Two battery plugs stand upright through the deck of a drone, and users push and pull on them at every flight. Design what holds them from below. Datum: the deck's underside, x from the centre line, y toward the tail, in mm.

- Plugs at (±12.5, 111): body 8.2 x 15.8, long side along y; flange 8.2 x 27, 2.5 thick, its top against the deck; solder cups reach 11 down.
- Deck 3 thick; floor 22 below the deck's underside.
- Round spacers, 5 in diameter, join floor and deck at (±21.5, 103).
- Two 2.9 x 9.5 tapping screws come through the deck at (±7, 131). A radio below them rises to 12 under the deck.
- The plugs are dropped in from above with their leads already soldered on.
- Electrically insulating; 500 a year.

The deck can take the pull when a plug is drawn, because the flange lies right under it. The holder only has to locate the plugs and take the push. A 5 mm plate does this. Each plug has an opening of 8.8 x 16.4 mm, and above it a recess 27.6 mm long and 2.5 mm deep, so the flange lies flush and rests on a ledge at each end. Play is 0.3 mm all round.

The push goes down mostly through two collars that slide over the spacers. They are 9 mm across with a 5.5 mm bore, and 22 mm long, so they stand on the floor and the plate does not sag.

At the rear, two bosses take the tapping screws, which reach 6.5 mm below the deck. The bosses are 8 mm long with a 2.3 mm pilot hole and stay 4 mm above the radio.

With collars, recesses and bosses in one piece and 500 a year, I print it in PA12 powder, which needs no mould and insulates.

CAD program (CadQuery, mm):

```python
"""Plug holder. Hangs under the top plate, whose underside is z = 0, and traps the flanges of the two XT60 plugs."""

import cadquery as cq

SIDES = (-1, 1)
TUBE = 22
COLLAR_D = 9
COLLAR_BORE = 5.5
PLUG_POST = (21.5, 103)
XT60_W = 8.2
XT60_L = 15.8
XT60_AT = (12.5, 111)
XT60_FLANGE = 27
XT60_FLANGE_T = 2.5
XT60_PLAY = 0.3
HOLDER_T, HOLDER_SCREW, HOLDER_PILOT, HOLDER_BOSS = 5, (7, 131), 2.3, 8


def both(*places):
    return [(side * x, y) for x, y in places for side in SIDES]


def symmetric(half):
    return half + [(-x, y) for x, y in reversed(half)]


wide, long = XT60_W + 2 * XT60_PLAY, XT60_L + 2 * XT60_PLAY
x, y, r = *PLUG_POST, COLLAR_D / 2
front, back = (XT60_AT[1] + side * (XT60_FLANGE / 2 + 3) for side in SIDES)
waist = y + 13

holder = (
    cq.Workplane("XY")
    .polyline(symmetric([
        (19.5, front),
        (x + r - 0.5, y - r),
        (x + r - 0.5, y + r),
        (19.5, waist),
        (19.5, back),
        (HOLDER_SCREW[0] + 3, HOLDER_SCREW[1] + 4.5),
    ]))
    .close()
    .extrude(-HOLDER_T)
)
holder = holder.edges("|Z").filter(lambda e: abs(e.Center().y - waist) > 0.01).fillet(3)
holder = holder.edges("|Z").filter(lambda e: abs(e.Center().y - waist) < 0.01).fillet(6)

result = (
    holder
    .pushPoints(both(PLUG_POST)).circle(COLLAR_D / 2).extrude(-TUBE)
    .pushPoints(both(PLUG_POST)).hole(COLLAR_BORE)
    .pushPoints(both(HOLDER_SCREW)).circle(3.5).extrude(-HOLDER_BOSS)
    .pushPoints(both(HOLDER_SCREW)).hole(HOLDER_PILOT)
    .pushPoints(both(XT60_AT)).rect(wide, long).cutBlind(-HOLDER_T)
    .pushPoints(both(XT60_AT)).rect(wide, XT60_FLANGE + 2 * XT60_PLAY).cutBlind(-XT60_FLANGE_T)
)
```
